This is the moving half of a drone arm's fold hinge. Use the pivot as x = 0, with x outward, and the tube's axis as z = 0; the pivot lies at z = -35.

- Tube: 40 x 1.5 mm, starting at x = 20, bonded with a 0.15 mm gap. A 4 mm dowel enters from below at x = 61.
- Fixed half: cheeks 41.6 mm apart inside; a hood of 40.1 mm bore, open below, from x = 0 to 76; underside at z = -25 inboard of the pivot.
- Pivot: 8 mm bolt in two bushes, 10 mm outside, with 15 x 1 mm flanges. Its nut squeezes the cheeks together with about 1.9 kN to brake the arm.
- A loom plug of 22 x 10.4 mm must pass through, and a 6 mm hose runs under the bolt and mustn't sag.

The arm swings 90° down and must stop there. In flight, 200 N of lift acts at x = 465. Spray and grit get in. 1,800 a year.

One piece has to join a round tube to two pivot ears. A 6061-T6 profile gives the ring, ears and web together; the spigot is then turned and the ears milled, and anodising resists grit.

The ears are 39.6 mm over their faces, so with two 1 mm flanges they fill the 41.6 mm between the cheeks. Each is 8 mm thick. A 3 mm web between them carries the nut's 1.9 kN, which would otherwise bend them inward.

The spigot is 36.7 mm across for the bond and ends at x = 84. It backs the tube 8 mm past the hood's tip, where lift bends it with 200 N x 0.39 m = 78 N m. The 32 mm bore passes the loom plug, 24 mm across its corners.

Heels on the ears, at x = -10, meet the fixed half's underside after 90°. A cross screw at x = 13, z = -47 holds up the hose; it is threaded in one ear only, so it can't pull them together.

The part in build123d (millimetres):

```python
"""Hinge plug."""

from build123d import *

PIVOT_DROP = 35
BOND = 0.15  # the gap all round a bonded seat
CLEAR = {3: 3.4, 4: 4.5, 6: 6.6}  # clearance holes
PIN_D = 4
TUBE_D, TUBE_WALL = 40, 1.5
HINGE_R = 25
CHEEK_IN = 20.8
SHOULDER_X = 20
PLUG_PIN_X = 61
PIVOT_BUSH = (10, 7.5)
PIVOT_FLANGE = (15, 1)
PLUG_W = 2 * (CHEEK_IN - PIVOT_FLANGE[1])  # over the ears and the ring, which clears the hood's bore
PLUG_FROM, PLUG_SPIGOT, PLUG_BORE, PLUG_EAR = 6, 64, 32, 8  # the spigot backs the tube past the hood's tip
PLUG_WEB_TOP, PLUG_WEB_T = -26.5, 3  # a web between the ears bears the nut's squeeze
KEEPER = (13, -47)
HEEL = HINGE_R - PIVOT_DROP
LUG = [(SHOULDER_X, 21), (PLUG_FROM, 21), (PLUG_FROM, PLUG_WEB_TOP, 4.5), (-7.5, PLUG_WEB_TOP, 7), (HEEL, -39), (HEEL, -57, 2), (2, -57, 6), (SHOULDER_X, -53, 7)]
BELOW, ABOVE = (Align.CENTER, Align.CENTER, Align.MAX), (Align.CENTER, Align.CENTER, Align.MIN)
ALONG_Y = (90, 0, 0)


def outline(corners, plane=Plane.XY):
    """A polygon; a third number at a corner is its radius."""
    with BuildSketch(plane) as sketch:
        Polygon(*[corner[:2] for corner in corners], align=None)
        for corner in corners:
            if len(corner) > 2:
                fillet(sketch.vertices().sort_by_distance((*corner[:2], 0))[0], corner[2])
    return sketch.sketch


def both_sides(half):
    return [*half, *[(-x, *rest) for x, *rest in reversed(half) if x]]


PLUG_D = TUBE_D - 2 * TUBE_WALL - 2 * BOND


def plug_profile(stock=0):
    """The profile, in y and z, drawn at its finished size; the extrusion as bought needs stock outside the ears, to be milled off."""
    inside, outside, foot = PLUG_W / 2 - PLUG_EAR, PLUG_W / 2 + stock, min(z for _, z, *_ in LUG) - 1
    with BuildSketch() as profile:
        Circle(PLUG_W / 2)
        Polygon(*both_sides([(inside, -12), (inside, foot), (outside, foot), (outside, 0)]), align=None)
        with Locations((0, PLUG_WEB_TOP)):
            Rectangle(2 * inside, PLUG_WEB_T, align=(Align.CENTER, Align.MAX))
        Circle(PLUG_BORE / 2, mode=Mode.SUBTRACT)
    return profile.sketch


end = SHOULDER_X + PLUG_SPIGOT
with BuildPart() as plug:
    extrude(Plane.YZ.offset(HEEL) * plug_profile(), SHOULDER_X - HEEL, dir=(1, 0, 0))
    extrude(outline(LUG, Plane.XZ), TUBE_D, both=True, mode=Mode.INTERSECT)  # two ears; their heels stop the hanging arm
    revolve(outline([(SHOULDER_X, PLUG_BORE / 2), (end, PLUG_BORE / 2), (end, PLUG_D / 2 - 1), (end - 1, PLUG_D / 2), (SHOULDER_X, PLUG_D / 2)]), Axis.X)
    with Locations((0, 0, -PIVOT_DROP)):
        Cylinder(PIVOT_BUSH[0] / 2, TUBE_D, rotation=ALONG_Y, mode=Mode.SUBTRACT)
    with Locations((PLUG_PIN_X, 0, 0)):
        Cylinder(PIN_D / 2, TUBE_D, align=BELOW, mode=Mode.SUBTRACT)
    with Locations((KEEPER[0], 0, KEEPER[1])):  # the keeper is screwed into the ear under its head, and its tip lies free in the other
        Cylinder(2, TUBE_D, rotation=ALONG_Y, align=ABOVE, mode=Mode.SUBTRACT)
        Cylinder(CLEAR[4] / 2, TUBE_D, rotation=ALONG_Y, align=BELOW, mode=Mode.SUBTRACT)

result = plug.part
```
